- Purpose: a housing under the nose of a toy quadcopter that looks like a camera but holds nothing.
- Yearly need: 100,000.
- Datum: flat belly z 0, aircraft centre, Y to the nose; mm.
- The belly is 0.9 thick and has two 1.6 holes at (±4.8, 24.5) and a clearance hole at (0, 26.4). A 1.4 tapping screw comes down through that one and ends at z -4.1.
- A removable battery pack ends at y 22.5, right behind.
- The belly is 15.9 wide at y 32, between two propeller openings.
- The ground is at z -31 when the aircraft stands.
- On a flat floor the aircraft's propeller guards and feet land first, but the edge of a piece of furniture can hit this housing from the front.

A dummy needs only a good skin, so this is a hollow ABS moulding with 1.1 mm walls and 1.8 mm rounded edges. It is 13 mm wide, inside the 15.9 mm of belly, and 10.5 mm deep. Its rear face starts at y 22.8, just clear of the battery.

One screw holds it, and two 1.5 mm pegs in the rear corners keep it from turning. The screw boss is tied to the rear wall by a rib, because a knock from the front pushes it backward. The screw ends at z -4.1, but the boss's hole goes on down to z -9.4. If it stopped at z -5.6, the boss would be solid below that and up to 3.4 mm thick, three times the wall, and would run into the front wall behind the lens, so the face and the underside would show sink marks. The deep hole leaves about 1 mm of skin under it and 1.1 mm of boss around it, and takes nothing from the screw's grip. Where the boss runs into the front wall the plastic is still up to about 1.8 mm thick, so a faint mark can remain at the lens. The mould's pin for the hole is slender, 1.1 mm by 9.4 mm, so it is a separate pin that can be replaced.

The front leans back by 22° and carries a sunken lens, 6.6 mm across and 0.5 mm deep, with a ring and an eye. It needs the mould's one slide, drawn straight forward. The lens flanks lean by about 31°, more than the face does, so the slide leaves without catching. The front wall is about 1.5 mm thick, which keeps 1 mm behind the lens.

The part in build123d (millimetres):

```python
"""Camera blank."""

import math
from functools import cache
from build123d import *

DRAFT = 1.0
FINE_DRAFT = 0.6
LEAD_IN = 0.3
PILOT_D = 1.1
BOSS_D = 3.2
WALL = 0.8
PEG_D = 1.5
PEG_H = 1.5
BLANK_W, BLANK_REAR, BLANK_NOSE, BLANK_TILT, BLANK_EDGE_R = 13.0, 22.8, 32.0, 22.0, 1.8
LENS_Z, LENS_D, LENS_RING_D, LENS_EYE_D = -4.8, 6.6, 4.1, 1.9
BLANK_DEPTH, BLANK_WALL, BLANK_SCREW_Y, BLANK_PEGS, LENS_DEPTH = 10.5, 1.1, 26.4, [(-4.8, 24.5), (4.8, 24.5)], 0.5


def lean(height, angle=DRAFT):
    return abs(height) * math.tan(math.radians(angle))


def turned(*profile):
    """A solid of revolution about Z through the points (radius, z)."""
    with BuildPart() as body:
        with BuildSketch(Plane.XZ):
            Polygon(*profile, align=None)
        revolve()
    return body.part


def post(d, root, tip, draft=DRAFT):
    """A drafted boss or core pin from z = root to z = tip, d across at its tip."""
    return turned((0, root), (d / 2 + lean(tip - root, draft), root), (d / 2, tip), (0, tip))


def peg(d, root, tip):
    """A straight peg with a lead-in at its tip."""
    back = math.copysign(LEAD_IN, tip - root)
    return turned((0, root), (d / 2, root), (d / 2, tip - back), (d / 2 - LEAD_IN / 2, tip), (0, tip))


def seat(d, mouth, floor):
    """A straight hole with a lead-in at its mouth."""
    return turned((0, mouth), (d / 2 + LEAD_IN / 2, mouth), (d / 2, mouth + math.copysign(LEAD_IN, floor - mouth)), (d / 2, floor), (0, floor))


def pad(width, length, root, tip, draft=DRAFT):
    """A drafted rib or pocket from z = root to z = tip, width x length at its tip."""
    with BuildPart() as body:
        with BuildSketch():
            Rectangle(*(size + 2 * lean(tip - root, draft) for size in (width, length)))
        extrude(amount=abs(tip - root), taper=draft)
    return Pos(0, 0, root) * Rot(0 if tip > root else 180, 0, 0) * body.part


def level(shape, z):
    return shape.edges().filter_by(lambda e: abs(e.bounding_box().min.Z - z) + abs(e.bounding_box().max.Z - z) < 1e-3)


LENS_PLACE = Pos(0, BLANK_NOSE - lean(LENS_Z, BLANK_TILT), LENS_Z) * Rot(-90 - BLANK_TILT, 0, 0)


def blank_body(inset, front_inset):
    """The camera blank's skin, or the same shape further in."""
    bottom = -BLANK_DEPTH + inset
    with BuildPart() as body:
        for z in (0, bottom):
            rear, nose = BLANK_REAR + inset + lean(z), BLANK_NOSE - front_inset - lean(z, BLANK_TILT)
            with BuildSketch(Plane.XY.offset(z)), Locations((0, (rear + nose) / 2)):
                Rectangle(BLANK_W - 2 * (inset + lean(z)), nose - rear)
        loft(ruled=True)
        fillet(body.edges() - level(body, 0), BLANK_EDGE_R - inset)
    return body.part


def lens():
    """The dummy lens, as it is sunk into the blank's face along -Z."""
    r, ring, eye, flank = LENS_D / 2, LENS_RING_D / 2, LENS_EYE_D / 2, LENS_DEPTH / 2
    return turned((0, 0.1), (r + 0.06, 0.1), (r - LEAD_IN, -LENS_DEPTH), (ring + flank, -LENS_DEPTH), (ring, -0.1), (eye, -0.1), (eye - flank, -LENS_DEPTH), (0, -LENS_DEPTH))


@cache
def make_camera_blank():
    with BuildPart() as blank:
        add(blank_body(0, 0))
        add(blank_body(BLANK_WALL, BLANK_WALL + LENS_DEPTH), mode=Mode.SUBTRACT)
        # Screw boss, tied to the rear wall, and two pegs in the rear corners that clock it in the frame
        with BuildPart():
            with Locations((0, BLANK_SCREW_Y)):
                add(post(BOSS_D, -BLANK_DEPTH, 0, FINE_DRAFT))
            with Locations((0, (BLANK_REAR + BLANK_SCREW_Y) / 2)):
                add(pad(WALL, BLANK_SCREW_Y - BLANK_REAR, -BLANK_DEPTH, -LEAD_IN, FINE_DRAFT))
            with Locations(*BLANK_PEGS):
                add(post(PEG_D + LEAD_IN, -BLANK_DEPTH, 0, FINE_DRAFT))
            add(blank_body(BLANK_WALL / 2, BLANK_WALL), mode=Mode.INTERSECT)
        with Locations(*BLANK_PEGS):
            add(peg(PEG_D, 0, PEG_H))
        # The hole goes on below the screw, down to the skin, so that the boss isn't solid there and sinks the skin less
        with Locations((0, BLANK_SCREW_Y)):
            add(seat(PILOT_D, 0, BLANK_WALL - BLANK_DEPTH), mode=Mode.SUBTRACT)
        with Locations(LENS_PLACE):
            add(lens(), mode=Mode.SUBTRACT)
    return blank.part


result = make_camera_blank()
```
